Please design the upper housing of a robot vacuum cleaner, 60,000 a year. Datum: floor under the body's centre, x forward, y left, z up.

- Behind x −7 it is the visible body: radius 170, z 19 to 84.5. Ahead, a bumper of inner radius 167 covers it, moves back 4 mm and then stops on it with 100 N. A knock on a corner or flank rocks it by 1.4° about the far front post. The bumper's posts pass at (139, ±71) and (27, ±155).
- Chassis posts end at z 62 at (−62, ±129), (−14, ±155), (126, ±88).
- A cover disc, radius 147, cut at x 97 into a rear panel and a front window, lies at z 80 on 3 mm pegs at (−100, ±90), (0, ±70), (60, ±110), (118, ±40).
- Scanner at (−67, 0): head 62 across; ears at z 70, offset (24, −42), (58, 5), (30, 48); cap posts at z 83.5, radius 37.
- Keys: oval 38 × 20 at x 98.
- The bin slides out rearward, ±128 wide, top z 74.3.
- Exhaust leaves the right flank, z 29 to 49. A reset switch lies behind that flank at x −70.5, z 55.
- Under the deck: the main board on pillars, top z 65.6 at (126, ±15); wheel arches, top z 74 at (0, ±110); a chassis pillar, top z 74.35 at (32, 14); drop switches, top z 59.4 at (29, ±131).
- Behind the bumper: its springs at y ±22, z 22; dock receivers at (144, ±6), z 32 to 44; a wall sensor at (44, −147), z 40 to 48.

Hands press the top with 50 N.

One ABS moulding joins all these neighbours, and at this volume a mould with a slide on each flank for the grille is justified.

The visible wall is about 2.5 mm thick on the flank and 2 on the rim, and the deck 2.5. Ribs 1.5 thick and 3 deep stiffen the deck against the 50 N. Tapered bosses reach down to the chassis posts and the scanner's ears and take thread-forming screws from below, so no screw shows.

Ahead of x −7 the wall steps in to radius 163 to give the bumper its travel. Four low ribs at y ±36 and ±90 meet it after 4 mm, about 25 N each if they share the knock.

The six rear peg holes are slots 3.4 wide that point at the scanner. The shell's raised ring there centres the disc's rear panel, so the pegs still enter if the two mouldings shrink differently. Ribs 0.3 above the bin keep it down. Five slots of 2 mm let the air out.

The part in build123d (millimetres):

```python
"""Top shell."""

import math
from build123d import *

def polar(r, angle, about=(0, 0)):
    return about[0] + r * math.cos(math.radians(angle)), about[1] + r * math.sin(math.radians(angle))


def pair(*points):
    """Each point on the left, then on the right."""
    return [(x, side * y) for x, y in points for side in (1, -1)]


WALL = 2
DRAFT = 0.6
SHUT_OFF = 3  # lean of hidden windows and notches, in which the halves of a mould shut on each other
BOSS = 6.4
PILOT = 2.3
SMALL_BOSS = 5
SMALL_PILOT = 1.75
SMALL_CLEAR = 2.5
BODY_R = 170
SKIRT_Z, RIM_Z, RIM_R = 19, 84.5, 154
DECK_Z = 77.5  # underside of the deck
PANEL_R = 147
PANEL_Z = 82
PANEL_PEGS, PEG_SLOT, PEG_FLOAT = pair((-100, 90), (0, 70), (60, 110)), 3.4, 0.6
WINDOW_PEGS = pair((118, 40))
REAR_END = -7
FRONT_R, LEDGE_Z = 163, 81.9  # the shell behind the bumper
GRILLE_ANGLE, GRILLE_X, GRILLE_Z, GRILLE_PITCH, GRILLE_SLOT, GRILLE_SLOTS = 114.5, (-104.5, -32.5), 30.5, 4.3, 2, 5
RESET_Z = 55
SEAM_ANGLE = 98.5
KEY_X = 98
KEY_LONG = 38
KEY_WIDE = 20
RETAINER_Z = 71
RETAINER_SCREWS = pair((KEY_X, 16))
TURRET = (-67, 0)
FOOT_R = 42.8
FOOT_Z = 83.5
CAP_POST_R = 37
CAP_POST_ANGLES = range(0, 360, 120)
BUMPER_Z = 16.5
BUMPER_TRAVEL = 4
BUMPER_ROCK = 1.4
BUMPER_POST_R = (156, 157)
BUMPER_POST_ANGLES = (27, 80)
BUMPER_POST_D = 8.4
BUMPER_STOPS_Y = (36, 90)
FLANK_STOP_ANGLE = 69
BUMPER_POSTS = pair(*map(polar, BUMPER_POST_R, BUMPER_POST_ANGLES))
ROCK_SLIDE = BUMPER_POSTS[0][1] * math.radians(BUMPER_ROCK)  # how far the nose goes back as it rocks
BUMPER_SPRING_Y = 22
JOINT_Z = 62  # where the posts from below meet the bosses from above
SHELL_SCREWS = pair((-62, 129), (-14, 155), (126, 88))
BAY_X = -53
BAY_TIP = 129
BAY_TOP = 75
HOLD_DOWN_X = -94
WALL_SENSOR = (44, -147)
BOARD_Z = 64
BOARD_T = 1.6
BOARD_SCREWS = [(98, 11), *pair((126, 15), (68, 84))]
SWITCH_T = 5.8
WHEEL_D = 70
AXLE_Z = WHEEL_D / 2
ARM_OUTLINE = [(0, 0, 14.6), (52, -7.5, 4.6), (52, 7.5, 4.6)]
WELL_TOP = AXLE_Z + ARM_OUTLINE[0][2] + WALL
ARCH = [(-38, 0), (-37.5, 46), (-18, 72), (18, 72), (37.5, 46), (38, 0)]
DROP_SWITCH = (29.2, 130.8)
SCAN_FLOOR = 68
SCAN_EARS = [(24, -42), (58, 5), (30, 48)]
BIN_TOP = 74.3


def cut(*solids):
    add(list(solids), mode=Mode.SUBTRACT)


def both(*solids):
    """The solids on the left, and their mirror images on the right."""
    return [*solids, *(solid.mirror(Plane.XZ) for solid in solids)]


def drafted(sketch, z0, z1, angle=DRAFT):
    solid = Solid.extrude(Pos(0, 0, z0) * sketch.faces()[0], (0, 0, z1 - z0))
    if not angle:
        return solid
    return solid.draft([f for f in solid.faces() if abs(f.normal_at().Z) < 0.5], Plane((0, 0, z0), z_dir=(0, 0, z1 - z0)), angle)


def plan(points, grow=0):
    """A sketch through points (x, y) or (x, y, corner radius), offset outward by grow."""
    with BuildSketch() as sketch:
        Polygon(*[p[:2] for p in points], align=None)
        for x, y, radius in (p for p in points if len(p) == 3 and p[2]):
            fillet(sketch.vertices().sort_by_distance((x, y, 0))[0], radius)
        if grow:
            offset(amount=grow, kind=Kind.INTERSECTION)
    return sketch.sketch


def hull(circles, grow=0):
    """A sketch wrapped round circles (x, y, r) that are listed anticlockwise."""
    rings = [((x, y), r + grow) for x, y, r in circles]
    steps = list(zip(rings, rings[1:] + rings[:1]))
    normals = [math.degrees(math.atan2(b[1] - a[1], b[0] - a[0]) - math.acos((ra - rb) / math.dist(a, b))) for (a, ra), (b, rb) in steps]
    with BuildSketch() as sketch:
        with BuildLine():
            for k, ((a, ra), (b, rb)) in enumerate(steps):
                CenterArc(a, ra, normals[k - 1], (normals[k] - normals[k - 1]) % 360)
                Line(polar(ra, normals[k], a), polar(rb, normals[k], b))
        make_face()
    return sketch.sketch


def prism(points, z0, z1, angle=DRAFT, grow=0):
    return drafted(plan(points, grow), z0, z1, angle)


def block(x0, x1, y0, y1, z0, z1, r=0, angle=DRAFT):
    return prism([(x0, y0, r), (x1, y0, r), (x1, y1, r), (x0, y1, r)], z0, z1, angle)


def box(x0, x1, y0, y1, z0, z1, r=0):
    return block(x0, x1, y0, y1, z0, z1, r, 0)


def rib(a, b, z0, z1, thick=1.5):
    heading = math.degrees(math.atan2(b[1] - a[1], b[0] - a[0]))
    return Location((*a, 0), (0, 0, heading)) * block(0, math.dist(a, b), -thick / 2, thick / 2, z0, z1)


def post(at, d, z0, z1, angle=DRAFT):
    base, high = Plane((*at, z0), x_dir=(1, 0, 0), z_dir=(0, 0, z1 - z0)), abs(z1 - z0)
    return Solid.make_cone(d / 2, d / 2 - high * math.tan(math.radians(angle)), high, base) if angle else Solid.make_cylinder(d / 2, high, base)


def disc(at, d, z0, z1):
    return post(at, d, z0, z1, 0)


def rod(a, b, d):
    return Solid.make_cylinder(d / 2, math.dist(a, b), Plane(a, z_dir=Vector(b) - Vector(a)))


def turned(profile, at=(0, 0), sweep=360):
    """A profile (r, z) revolved about an upright axis, evenly to both sides of +x."""
    solid = Solid.revolve(Plane.XZ * plan(profile).faces()[0], sweep, Axis.Z)
    return Location((*at, 0), (0, 0, -sweep / 2)) * solid


def along_y(profile, y0, y1):
    """A profile (x, z) drawn through from y0 to y1."""
    return Solid.extrude(Plane.XZ.offset(-y0) * plan(profile).faces()[0], (0, y1 - y0, 0))


def along_x(profile, x0, x1):
    """A profile (y, z) drawn through from x0 to x1."""
    return Solid.extrude(Plane.YZ.offset(x0) * plan(profile).faces()[0], (x1 - x0, 0, 0))


def pilot(at, d, z0, z1):
    """A cored hole for a thread-forming screw, with a lead-in at z0."""
    way = math.copysign(0.3, z1 - z0)
    return turned([(0, z0), (d / 2 + 0.3, z0), (d / 2, z0 + way), (d / 2 - abs(z1 - z0) / 100, z1), (0, z1)], at)


def shell_rooms():
    """The inside of the top shell and the notches in its lower edge."""
    rear = turned([(0, 10), (BODY_R - 2.4, 10), (BODY_R - 3.1, RIM_Z - 2.3, 4), (RIM_R + 0.4, RIM_Z - 2), (PANEL_R + 2.5, 80.6), (PANEL_R + 2.3, DECK_Z), (0, DECK_Z)])
    front = turned([(0, 10), (FRONT_R - 1.9, 10), (FRONT_R - 2.65, LEDGE_Z - WALL, 1), (PANEL_R + 2.4, LEDGE_Z - WALL), (PANEL_R + 2.3, DECK_Z), (0, DECK_Z)])
    bay = along_x([(-BAY_TIP - 0.3, 10), (BAY_TIP + 0.3, 10), (BAY_TIP - 0.4, BAY_TOP, 3), (0.4 - BAY_TIP, BAY_TOP, 3)], -200, -100)
    x, y = WALL_SENSOR
    notches = [*both(block(157, 166, BUMPER_SPRING_Y - 5.7, BUMPER_SPRING_Y + 5.7, 34, 10, angle=-SHUT_OFF)), block(157, 166, -10, 10, 50, 10, angle=-SHUT_OFF), block(x - 14, x + 8.5, y - 16, y, 54, 10, angle=-SHUT_OFF)]
    notches += both(Pos(0, 0.8) * drafted(flank_notch(-0.75), LEDGE_Z + 0.5, 10, -SHUT_OFF))
    return [(rear & block(-200, REAR_END - WALL, -200, 200, 10, 90)).solid(), front, bay, *notches]


def grille_slots(side):
    slots = [box(*GRILLE_X, side * 130, side * BODY_R, z - GRILLE_SLOT / 2, z + GRILLE_SLOT / 2) for z in (GRILLE_Z + k * GRILLE_PITCH for k in range(GRILLE_SLOTS))]
    x, y = polar(BODY_R, -GRILLE_ANGLE)
    return slots if side > 0 else [*slots, rod((x, y + 6, RESET_Z), (x, y - 2, RESET_Z), 1.8)]


def key_oval(grow):
    r = KEY_WIDE / 2
    return hull([(KEY_X - KEY_LONG / 2 + r, 0, r), (KEY_X + KEY_LONG / 2 - r, 0, r)], grow)


def guide_slot(d, play=0):
    """Clears the left front post through its travel; d is the diameter of the slot's rounded corners. The post is 5.6 thick here, so the slot neither guides nor stops it."""
    (x, y), r = BUMPER_POSTS[0], (d + play) / 2
    return hull([(x - BUMPER_TRAVEL, y - 1, r), (x - play / 2, y - 1, r), (x - play / 2, y, r), (x - BUMPER_TRAVEL, y, r)])


def flank_notch(grow=0):
    """The room in which the left rear post floats."""
    (x, y), r, rock = BUMPER_POSTS[2], BUMPER_POST_D / 2 + 0.5, math.radians(BUMPER_ROCK)
    back, ahead, aside = x - ROCK_SLIDE - y * rock, x - ROCK_SLIDE + y * rock, (BUMPER_POSTS[0][0] - x) * rock
    return hull([(back, y - aside, r), (x, y, r), (ahead, y + aside, r), (ahead, y + 8, r), (back, y + 8, r)], grow)


def peg_slot(at):
    """It points at the turret, whose foot centres the panel, so the pegs go in however the two mouldings shrink."""
    heading = math.degrees(math.atan2(at[1] - TURRET[1], at[0] - TURRET[0]))
    return drafted(hull([(*polar(way * PEG_FLOAT, heading, at), PEG_SLOT / 2) for way in (-1, 1)]), DECK_Z, PANEL_Z - WALL, 0)


def bumper_r(z):
    return BODY_R - (z - BUMPER_Z) / 100


def bumper_room():
    return turned([(0, 0), (bumper_r(0) - 2.1, 0), (bumper_r(RIM_Z) - 2.1, LEDGE_Z + 0.3, 3.8), (0, LEDGE_Z + 0.3)])


deck = PANEL_Z - WALL
scanner = [(TURRET[0] + x, y) for x, y in SCAN_EARS]
with BuildPart() as shell:
    add(turned([(0, SKIRT_Z), (BODY_R, SKIRT_Z), (BODY_R - 0.65, RIM_Z - 0.3, 6), (RIM_R, RIM_Z), (PANEL_R + 0.5, PANEL_Z), (PANEL_R + 0.3, deck), (0, deck)]))
    add(block(-200, REAR_END, -200, 200, SKIRT_Z, 90), mode=Mode.INTERSECT)
    add(turned([(0, SKIRT_Z), (FRONT_R, SKIRT_Z), (FRONT_R - 0.65, LEDGE_Z, 3), (PANEL_R + 0.55, LEDGE_Z), (PANEL_R + 0.35, deck), (0, deck)]))
    add(turned([(0, deck), (FOOT_R, deck), (FOOT_R - 0.2, FOOT_Z, 0.8), (0, FOOT_Z)], TURRET))
    add(both(*[(block(90, BODY_R, y - 1, y + 1, SKIRT_Z, 74) & (Pos(-BUMPER_TRAVEL, 0) * bumper_room())).solid() for y in BUMPER_STOPS_Y]))  # ribs that take the bumper's knock
    add(both(Rot(0, 0, FLANK_STOP_ANGLE) * block(FRONT_R - 1, FRONT_R + 1, -1.5, 1.5, SKIRT_Z, 74)))  # and one on its flank
    cut(*shell_rooms())
    cut(post(TURRET, 2 * (FOOT_R - WALL), DECK_Z, FOOT_Z - WALL), disc(TURRET, 67, DECK_Z, FOOT_Z))
    add([post(p, 7, z, JOINT_Z) for p, z in zip(SHELL_SCREWS, (DECK_Z, DECK_Z, 82.6, 82.6, 81, 81))] + [post(p, BOSS, DECK_Z, SCAN_FLOOR + WALL) for p in scanner])
    add([rib((x, -95), (x, 95), DECK_Z, DECK_Z - 3) for x in (10, 32, 55)] + both(rib((-45, 95), (55, 95), DECK_Z, DECK_Z - 3), rib((10, 32), (55, 32), DECK_Z, DECK_Z - 3)))
    add(both(along_y([(HOLD_DOWN_X, DECK_Z), (HOLD_DOWN_X + 12, BIN_TOP + 0.3), (BAY_X - 4.2, BIN_TOP + 0.3), (BAY_X - 4, DECK_Z)], 99, 100.5)))  # ribs that hold the bin down on its rails
    add([post(p, 9, DECK_Z, BOARD_Z + BOARD_T + 0.15) for p in BOARD_SCREWS[1:3]] + both(rib((-15, 110), (15, 110), DECK_Z, ARCH[2][1] + WALL + 0.15)))  # a load on the deck goes into the board's pillars and the wheel arches
    add([post(p, SMALL_BOSS + 0.2, DECK_Z, RETAINER_Z + 1.5) for p in RETAINER_SCREWS])
    add(both(post((DROP_SWITCH[0] + 2, DROP_SWITCH[1] + 3), 3.4, DECK_Z, WELL_TOP + WALL + SWITCH_T + 0.1)))  # they keep the drop switches on their pegs
    cut(*[post(p, 6.2, BOARD_Z, DECK_Z) for p in BOARD_SCREWS[1:3]], *[pilot(p, SMALL_PILOT, RETAINER_Z + 1.5, DECK_Z + 0.8) for p in RETAINER_SCREWS])
    cut(*[pilot(p, PILOT, JOINT_Z, DECK_Z) for p in SHELL_SCREWS], *[pilot(p, PILOT, SCAN_FLOOR + WALL, DECK_Z + 0.6) for p in scanner])
    cut(*[disc(polar(CAP_POST_R, a, TURRET), SMALL_CLEAR, deck, FOOT_Z) for a in CAP_POST_ANGLES], *map(peg_slot, PANEL_PEGS), *[disc(p, 3.2, DECK_Z, deck) for p in WINDOW_PEGS])
    cut(drafted(key_oval(0.25), DECK_Z, deck, 0), *both(drafted(guide_slot(6.4), LEDGE_Z - WALL - 1, LEDGE_Z, 0)))
    cut(*grille_slots(-1))
    cut(*grille_slots(1))
    cut(*both(rod((*polar(BODY_R - 0.2, SEAM_ANGLE), 35), (*polar(BODY_R - 0.6, SEAM_ANGLE), 74), 0.8)))

result = shell.part
```
